At each end of a driverless carrier a laser scanner of 0.3 kg looks out through a slot, and it has to stand with its foot 63 mm above the base plate, steady and level. The scanner's foot is 84 × 24 mm with M4 screws 72 mm apart; the base plate offers two M5 threads 144 mm apart on the same centre line. At the rear a block of charging contacts, 88 mm wide and 56 mm high, stands right under the scanner, and both ends should take the same support, 600 a year.

Since the charging block sits where a pillar would stand, the support has to be a bridge. A strip of 4 mm steel, 40 mm wide and bent to a hat, gives one. It is 104 mm wide inside and 59 mm high, so it clears the block by 8 mm at each side and 3 mm on top. The front scanner has nothing beneath it, but the same piece fits.

The scanner weighs next to nothing. The 4 mm are there for stiffness, and so that the M4 threads can be cut straight into the top. Inside bends of 4 mm leave the top flat for 96 mm, more than the scanner's 84 mm foot.

The feet turn outward, where a key reaches the M5 screws from above. Their holes are 5.5 mm. Laser and brake make it from one blank, and it is zinc-plated.

CAD program (CadQuery, mm):

```python
"""Scanner stool. z = 0 is the ground under the carrier; the feet stand on the base plate's top, FLOOR, at z = 35."""

import cadquery as cq

CLEAR = {3: 3.4, 4: 4.5, 5: 5.5, 6: 6.6, 8: 9}


def pair(x, y):
    return [(-x, y), (x, y)]


BASE_Z = 25
BASE_T = 10
FLOOR = BASE_Z + BASE_T
SCANNER_Z = 98
SCANNER_SCREWS = pair(36, 0)
STOOL_T, STOOL_HALF, STOOL_W, STOOL_SCREWS = 4, 54, 40, pair(72, 0)

inner, outer = STOOL_HALF - STOOL_T / 2, STOOL_HALF + STOOL_T / 2  # faces of the leg
r, R = STOOL_T, 2 * STOOL_T  # inside and outside bend radius

# half of the folded sheet, then its mirror image
stool = (
    cq.Workplane("XZ")
    .moveTo(0, SCANNER_Z)
    .lineTo(outer - R, SCANNER_Z)
    .tangentArcPoint((R, -R))
    .lineTo(outer, FLOOR + STOOL_T + r)
    .tangentArcPoint((r, -r))
    .lineTo(STOOL_HALF + 28, FLOOR + STOOL_T)
    .lineTo(STOOL_HALF + 28, FLOOR)
    .lineTo(inner + R, FLOOR)
    .tangentArcPoint((-R, R))
    .lineTo(inner, SCANNER_Z - STOOL_T - r)
    .tangentArcPoint((-r, r))
    .lineTo(0, SCANNER_Z - STOOL_T)
    .close()
    .extrude(STOOL_W / 2, both=True)
    .mirror("YZ", union=True)
)

# screw holes, along z
stool = (
    stool.copyWorkplane(cq.Workplane("XY", origin=(0, 0, SCANNER_Z)))
    .pushPoints(STOOL_SCREWS)
    .hole(CLEAR[5])
    .pushPoints(SCANNER_SCREWS)
    .hole(4)
)

result = stool
```
